A crank in a toy robot's hips swings the left leg through this inner half, 100,000 of which are needed a year. From the 4 mm hip rod's axis and the leg's seam, the crank is a 9.6 mm disc that circles with a 1.6 mm radius about a point 15 mm below, 13.3 to 18.6 mm from the seam; a fixed 3 mm rod lies 14 mm ahead, and a 3 mm ankle pin 133 mm below ends at 16 mm from the seam, beside a foot 13 mm wide to that side. A strut, 7.6 mm wide and 8.8 thick at its eyes, hangs from the fixed rod inside the leg, centred on the seam; its lower eye turns on a second 3 mm pin, which sits in the foot 14 mm ahead of the ankle pin and ends at 13 mm from the seam. The gear case begins at 18.5 mm, the outer half's 5.4 mm bosses for 2.6 mm screws end 2 mm short of the seam at 38 below and at 103 below, 4.5 back, and the leg must stop at 7° if forced, while a push on the foot can load the crank's contact with 266 N.

The disc moves up and down as well as to and fro, so it works in an upright slot. The slot is 9.8 mm wide, which leaves 0.2 of play, and 13.8 long, which clears the disc's travel by 0.5 at each end. Its walls are 2.5 mm thick and 5 deep, more than the 1.2 mm skin of the calf. They must take the full 266 N, and I want them tested at that load before the mould is cut. The sum doesn't clear them: one wall, as a bar 13.8 mm long held at both ends, sees 266 x 13.8 / 8 = 459 N mm, which is 88 MPa on 2.5 x 5 mm, and ABS yields at about 40. The slot's round ends and the thigh's skin relieve it, but I can't say by how much. If a wall yields, it must grow outward to 3.8 mm, which brings the bar alone down to 38 MPa.

The fixed rod ahead serves as the stop. It passes through a slot 6.4 mm long in a 3.6 mm thick ear: 14 x sin 7° = 1.7 mm each way, plus the rod. The normal swing of 6.1° stays 0.2 mm short of touching.

ABS suits the shell, which opens straight from the seam. Two tubes cross the seam and fit over the outer half's bosses, and the screw heads are sunk on the body's side. A blind hole traps the ankle pin.

The model, in CadQuery:

```python
"""Left leg inner: x forward, y up from the floor, z from the seam toward the body. The hip rod's axis is at x = -7, y = 175."""

import math
from itertools import combinations
import cadquery as cq

WALL, DRAFT, RIB_DRAFT = 1.4, 1.0, 0.6
SKIN = 1.2  # the thinner wall of shoes, legs and forearm guards
PLAY = 0.2
RUN = 0.1
SKY = 70  # higher than any moulding
CLEAR_D, BOSS_D, WELL_D, TUBE_D, SPIGOT = 2.9, 5.4, 5.2, 7.6, 0.8
LAND = 2.9  # the length without draft in the hip rod's bore
LEG_HALF = 18.3
HIP_Z = 175
ANKLE_Z = 42
LINK = 7  # the leg's pivots lie this far behind the middle, the strut's this far before it
HIP_ROD_D = 4
ROD_D = 3
CRANK_Z, THROW, CRANK_D = 160, 1.6, 9.6  # each crank is an eccentric, and the shaft runs right through it
LEG_STOP = 7


def flip(points):
    return [(-p[0], *p[1:]) for p in points]


def whole(half):
    """A symmetric outline or set of corners from its right half."""
    return half + flip([p for p in half[::-1] if p[0]])


def rect(x0, x1, y0, y1, *radius):
    return [(x0, y0, *radius), (x1, y0, *radius), (x1, y1, *radius), (x0, y1, *radius)]


def shift(points, dx, dy):
    return [(p[0] + dx, p[1] + dy, *p[2:]) for p in points]


def shrink(points, by):
    """The outline moved inward; a third number at a corner is its radius."""
    sense = math.copysign(1, sum(a[0] * b[1] - a[1] * b[0] for a, b in zip(points, points[1:] + points[:1])))
    moved = []
    for before, p, after in zip(points[-1:] + points, points, points[1:] + points[:1]):
        a = cq.Vector(p[0] - before[0], p[1] - before[1]).normalized()
        b = cq.Vector(after[0] - p[0], after[1] - p[1]).normalized()
        way = (a + b) * (sense * by / (1 + a.dot(b)))
        moved.append((p[0] - way.y, p[1] + way.x, *(max(r - by * math.copysign(1, sense * a.cross(b).z), 0.2) for r in p[2:])))
    return moved


def wire(points, z=0.0):
    """A closed outline of lines, rounded where a corner has a radius."""
    spots, corners = [cq.Vector(p[0], p[1], z) for p in points], []
    for before, p, after, given in zip(spots[-1:] + spots, spots, spots[1:] + spots[:1], points):
        if len(given) < 3:
            corners.append([p])
            continue
        a, b, r = (before - p).normalized(), (after - p).normalized(), given[2]
        half = math.acos(a.dot(b)) / 2
        corners.append([p + a * (r / math.tan(half)), p + (a + b).normalized() * (r / math.sin(half) - r), p + b * (r / math.tan(half))])
    edges = []
    for corner, following in zip(corners, corners[1:] + corners[:1]):
        edges += [cq.Edge.makeThreePointArc(*corner)] if len(corner) > 1 else []
        edges.append(cq.Edge.makeLine(corner[-1], following[0]))
    return cq.Wire.assembleEdges(edges)


def group(*shapes):
    """Several shapes on one workplane, to be joined or cut in one go."""
    return cq.Workplane("XY").newObject(list(shapes))


def prism(outline, z0, z1, draft=DRAFT, true_at=None):
    """An extrusion that narrows by its draft from z0 to z1; the outline holds at z0, or at true_at."""
    lean = math.tan(math.radians(draft)) * math.copysign(1, z1 - z0)
    return cq.Solid.makeLoft([wire(shrink(outline, lean * (z - (z0 if true_at is None else true_at))), z) for z in (z0, z1)], True)


def taper(length):
    return abs(length) * math.tan(math.radians(RIB_DRAFT))


def post(x, y, d, z0, z1, draft):
    """A round boss that is d across at z0 and narrows by its draft up to z1."""
    length = z1 - z0
    return cq.Solid.makeCone(d / 2, d / 2 - length * math.tan(math.radians(draft)), length, cq.Vector(x, y, z0), cq.Vector(0, 0, 1))


def turned(profile, x=0.0, y=0.0, z=0.0):
    """A profile (radius, z) revolved about an upright axis."""
    face = cq.Face.makeFromWires(wire(profile))
    solid = cq.Solid.revolve(face, 360, cq.Vector(0, 0, 0), cq.Vector(0, 1, 0))
    return solid.moved(cq.Location((x, y, z), (90, 0, 0)))


def dome(x, y, z, r, high, foot=0.0):
    """A rivet head or knob of radius r that rises from z, on a shank that goes down to foot."""
    ball = (r * r + high * high) / (2 * high)
    root = r + (z - foot) * math.tan(math.radians(DRAFT))
    return (
        cq.Workplane("XZ", origin=(x, y, 0))
        .moveTo(0, foot)
        .lineTo(root, foot)
        .lineTo(r, z)
        .threePointArc((math.sqrt(ball * high - high * high / 4), z + high / 2), (0, z + high))
        .close()
        .revolve(360, (0, 0), (0, 1))
        .val()
    )


def dot(a, b):
    return a[0] * b[0] + a[1] * b[1] + a[2] * b[2]


def facets(corners):
    """The planes (normal, distance) of a faceted block: its roof over the corners, and drafted sides round them."""
    roof, sides = [], []
    for a, b, c in combinations(corners, 3):
        p, q = [[v - u for u, v in zip(a, other)] for other in (b, c)]
        n = (p[1] * q[2] - p[2] * q[1], p[2] * q[0] - p[0] * q[2], p[0] * q[1] - p[1] * q[0])
        area = math.hypot(*n)
        if abs(n[2]) > 0.04 * area > 0:
            n = [v / math.copysign(area, n[2]) for v in n]
            if all(dot(n, k) <= dot(n, a) + 1e-6 for k in corners):
                roof.append((round(area, 6), n, dot(n, a)))
    for a, b in combinations(corners, 2):
        length = math.hypot(b[0] - a[0], b[1] - a[1])
        for way in (1, -1) if length else ():
            n = (way * (b[1] - a[1]) / length, way * (a[0] - b[0]) / length, 0)
            if all(dot(n, k) <= dot(n, a) + 1e-6 for k in corners):
                c, s = math.cos(math.radians(DRAFT)), math.sin(math.radians(DRAFT))
                n = (n[0] * c, n[1] * c, s)
                sides.append((round(length, 6), n, max(dot(n, k) for k in corners)))
    planes = []
    for size, n, d in sorted(sides, reverse=True) + sorted(roof, reverse=True):
        if all(dot(n, m) < 0.998 or size == other and dot(n, m) < 1 - 1e-9 for other, m, _ in planes):  # facets within 3.6 degrees are one
            planes.append((size, n, d))
    return [plane[1:] for plane in planes]


def block(corners, inset=0.0, blend=0.0, floor=0.0):
    """A faceted armour block that stands on the parting plane under its corners (x, y, z), its edges blended.
    With an inset it is the room inside, which runs on below the floor."""
    floor -= inset > 0
    planes = [(n, d - inset - blend) for n, d in facets(corners)] + [((0, 0, -1), (blend + 2 if blend else 0) - floor)]
    faces = []
    for k, (n, d) in enumerate(planes):
        flat = cq.Plane(cq.Vector(*n) * d, None, cq.Vector(*n))
        ring = [flat.toWorldCoords(p).toTuple() for p in rect(-900, 900, -900, 900)]
        for m, e in planes[:k] + planes[k + 1:]:
            kept = []
            for p, q in zip(ring, ring[1:] + ring[:1]):
                s, t = dot(m, p) - e, dot(m, q) - e
                kept += [p] if s <= 0 else []
                kept += [tuple(u + (v - u) * s / (s - t) for u, v in zip(p, q))] if s * t < 0 else []
            ring = kept
        ring = [p for p, q in zip(ring, ring[1:] + ring[:1]) if math.dist(p, q) > 1e-6]
        if len(ring) > 2:
            faces.append(cq.Face.makeFromWires(cq.Wire.makePolygon([cq.Vector(*p) for p in ring], close=True)))
    solid = cq.Solid.makeSolid(cq.Shell.makeShell(faces))
    if not blend:
        return solid
    skin = max(solid.shell([], blend).Shells(), key=lambda s: s.BoundingBox().DiagonalLength)
    above = cq.Solid.makeBox(600, 600, 100, cq.Vector(-300, -300, floor))
    return cq.Solid.makeSolid(skin).intersect(above)


def slab(outline, high, bevel=0.0):
    """The corners of a flat-topped block with a bevelled edge."""
    rim = [(x, y, high - bevel) for x, y in outline]
    return rim + [(x, y, high) for x, y in shrink(outline, bevel)] if bevel else rim


def swell(rows, inset=0.0):
    """A flowing half body, lofted along y through rows (y, x0, x1, height, fullness); 0.55 is an ellipse and 1 nearly square."""
    sections, lean, base = [], math.tan(math.radians(2 * DRAFT)), -1.0 * (inset > 0)
    for k, (y, x0, x1, high, full) in enumerate(rows):
        a, b = rows[max(k - 1, 0)], rows[min(k + 1, len(rows) - 1)]
        i0, i1, ih = (inset * math.hypot(1, (b[j] - a[j]) / (b[0] - a[0])) for j in (1, 2, 3))
        end = (k == 0) - (k == len(rows) - 1)
        x0, x1, high = x0 + i0, x1 - i1, high - ih
        middle, rise = (x0 + x1) / 2, high - base
        spot = lambda x, z: cq.Vector(x, y + end * (inset + lean * z), z)
        arcs = [cq.Edge.makeBezier([spot(x, base), spot(x - way * lean * rise, base + full * rise),
                                    spot(middle + full * (x - middle) - way * lean * rise, high), spot(middle, high)])
                for x, way in ((x0, -1), (x1, 1))]
        sections.append(cq.Wire.assembleEdges([*arcs, cq.Edge.makeLine(spot(x0, base), spot(x1, base))]))
    return cq.Solid.makeLoft(sections)


def rib(x0, x1, y0, y1, tip):
    """A rib that hangs from the inside of a shell down to its tip."""
    return prism(rect(x0, x1, y0, y1), tip, SKY, -RIB_DRAFT)


def bore(x, y, d, mouth, end, lead, land=0.0):
    """A hole for a rod or pin that is d across over its land and widens by its draft toward its end, with a lead-in at its mouth."""
    way, r = math.copysign(1, end - mouth), d / 2
    start = mouth + way * (lead + land)
    waist = [(r, mouth + way * lead), (r, start)] if land else [(r, start)]
    return turned([(0, mouth - way / 10), (r + lead + 0.1, mouth - way / 10), *waist, (r + taper(end - start), end), (0, end)], x, y)


def tube(x, y, tip, top=SKY):
    """The tube that meets a boss of the other half whose tip is at that level there."""
    return post(x, y, TUBE_D, -tip - SPIGOT, top, -RIB_DRAFT)


def well(x, y, tip):
    """In that tube: the socket for the boss, the screw's hole and the well for its head."""
    mouth, foot, top = (BOSS_D + PLAY) / 2, WELL_D / 2, WELL_D / 2 + taper(SKY)
    return turned([(0, -2), (mouth + 0.3, -2), (mouth, 0), (CLEAR_D / 2, 0), (CLEAR_D / 2, WALL), (foot, WALL), (top, WALL + SKY), (0, WALL + SKY)], x, y, -tip)


LEG_SCREWS = [(-7, 137, 2), (-11.5, 72, 2)]
THIGH = [(112, -13, 16, 12.5), (122, -16, 18.5, 15.6), (134, -18.5, 20.5, 17.6), (147, -19.5, 21, 18.1), (157, -18.5, 20, 17.2), (163, -17, 18.5, 14), (167.5, -15, 16, 9)]
CALF = [(51, -18.5, 16.5, 15.4), (58, -21, 17.5, 16.6), (74, -22.5, 18, 17.4), (88, -20.5, 18, 16.6), (97, -17.5, 17.5, 15.6)]
THIGH_FULL, CALF_FULL = 0.76, 0.88
KNEE = slab([(-17, 92), (17.8, 92), (17.8, 112), (12, 120.5), (-9, 120.5), (-17, 110)], 17, 3)
KNEE_AT, KNEE_RIBS = (0, 108.5), (93.5, 97.5, 101.5, 105.5, 109.5)
ANKLE_CUFF = slab([(-19, 39.5), (8, 39.5), (13.5, 44), (18, 50.5), (18, 55), (-19, 55)], 16.3, 1.2)  # its cheeks trap the strut's pin
ANKLE_BAND = slab(rect(-20.5, -8, 43.5, 49.5), 17.2, 1)
ANKLE_WAY = [(-17.2, 30), (-17.2, 48), (14, 49.5), (24, 49.5), (24, 30)]
HIP_KNUCKLE = [shift(whole(half), -LINK, 0) for half in ([(7.4, 150.5), (7.4, 165), (3.4, 168.3)], [(4.4, 160), (4.4, 177), (2.3, 179.2)])]  # its body, which holds the crank's slot, and its eye round the hip rod
HIP_EAR = [(-6, 168.9), (9, 168.9), (11.8, 171.4), (11.8, 178.6), (9, 181.4), (3.4, 181.4), (1.4, 178.2), (-6, 178.2)]  # its slot round the front rod is the leg's stop
EAR_T = 3.6
TOWER_HALF = 13
STRUT_EYE = 7.6
SLOT_TIP, SLOT_WALL = 13.3, 2.6  # the walls of the crank's slot


def limb(rows, full, inset=0.0):
    return swell([(*row, full) for row in rows], inset)


def knuckle(inset):
    return [block(slab(outline, LEG_HALF), inset) for outline in HIP_KNUCKLE]


slot = shift(rect(-(CRANK_D + PLAY) / 2, (CRANK_D + PLAY) / 2, -CRANK_D / 2 - THROW - 0.5, CRANK_D / 2 + THROW + 0.5, CRANK_D / 2 - 0.5), -LINK, CRANK_Z)
slot_levels = [(SLOT_TIP - 0.5, 0), (LEG_HALF - 0.5, -taper(LEG_HALF - SLOT_TIP)), (LEG_HALF + 0.1, -0.6)]
ankle_eye = turned([(0, 13.4), (3.4, 13.4), (3.6, 14.7), (6.4, 14.7), (6.3, 17.8, 0.5), (3.2, 17.9), (3, 18.6), (0, 18.6)], -LINK, ANKLE_Z)
reach = 2 * LINK * math.sin(math.radians(LEG_STOP)) + ROD_D / 2
stop_slot = rect(LINK - 1.75, LINK + 1.65, HIP_Z - reach, HIP_Z + reach, 1.6)
inside = [
    limb(THIGH, THIGH_FULL, SKIN),
    limb(CALF, CALF_FULL, SKIN),
    block(KNEE, WALL),
    block(ANKLE_CUFF, WALL),
    *knuckle(WALL),
    block(slab(rect(-12.4, 14.6, 46, 126), 9), WALL),
    block(slab(rect(-16, 16, 45, 58), 11.6, 2), WALL),
    block(slab(ANKLE_WAY, TOWER_HALF + 0.7), floor=-1),
    post(-LINK, ANKLE_Z, 14.6, 12, 14.7, DRAFT),
    block(slab(rect(LINK - STRUT_EYE / 2 - 0.7, LINK + STRUT_EYE / 2 + 0.6, 160, 172), 3.5), floor=-1),
]
kept = [
    *[tube(*s) for s in LEG_SCREWS],
    rib(-LINK - 7, -LINK + 7, HIP_Z - 3.6, HIP_Z + 4, 0),
    rib(LINK - 4, LINK + 4, ANKLE_Z - 2, ANKLE_Z + 4.5, TOWER_HALF + 0.7),
    rib(-LINK - CRANK_D / 2 - SLOT_WALL, -LINK + CRANK_D / 2 + SLOT_WALL, 151, HIP_Z, SLOT_TIP),
]
room = inside[0].fuse(*inside[1:]).cut(*kept)  # the inside of the shell, less the bosses and ribs that stay in it
hip_ear = prism(HIP_EAR, 0, LEG_HALF, true_at=LEG_HALF).cut(
    prism(rect(-2.1, 20, 160, 190), -1, LEG_HALF - EAR_T),
    prism(stop_slot, 10, 20, -RIB_DRAFT, LEG_HALF - EAR_T),
)
knee_ribs = [block(slab(rect(-20.3 + 0.6 * abs(k - 2), -12, z, z + 2.8), 10.3, 0.6), 0, 0.8) for k, z in enumerate(KNEE_RIBS)]

leg = (
    group(limb(THIGH, THIGH_FULL))
    .union(group(limb(CALF, CALF_FULL), block(KNEE, 0, 1.5), block(ANKLE_CUFF), block(ANKLE_BAND), *knuckle(0)))
    .union(group(dome(*KNEE_AT, 17.6, 9.5, 0.5, 14), dome(*KNEE_AT, 18.4, 6.5, 1, 16), *knee_ribs))
    .union(group(block(slab([(-18.2, 94.2), (-19.2, 103), (-18.2, 111.6), (-12, 111.6), (-12, 94.2)], 9.4))))
    .union(group(hip_ear))
    .cut(group(*room.Solids()))
    .union(group(ankle_eye))
    .cut(group(
        bore(-LINK, HIP_Z, HIP_ROD_D + RUN, LEG_HALF, -1, 0.7, LAND),
        turned([(0, 13.3), (ROD_D / 2 + 0.45, 13.3), ((ROD_D + RUN) / 2, 13.7), ((ROD_D + RUN) / 2, 16.5), (0, 16.5)], -LINK, ANKLE_Z),
    ))
    # what stands of the tubes beyond the parting plane
    .union(group(*[tube(*s, top=0) for s in LEG_SCREWS]))
    .cut(group(*[well(*s) for s in LEG_SCREWS], cq.Solid.makeLoft([wire(shrink(slot, by), z) for z, by in slot_levels], True)))
)

result = leg
```
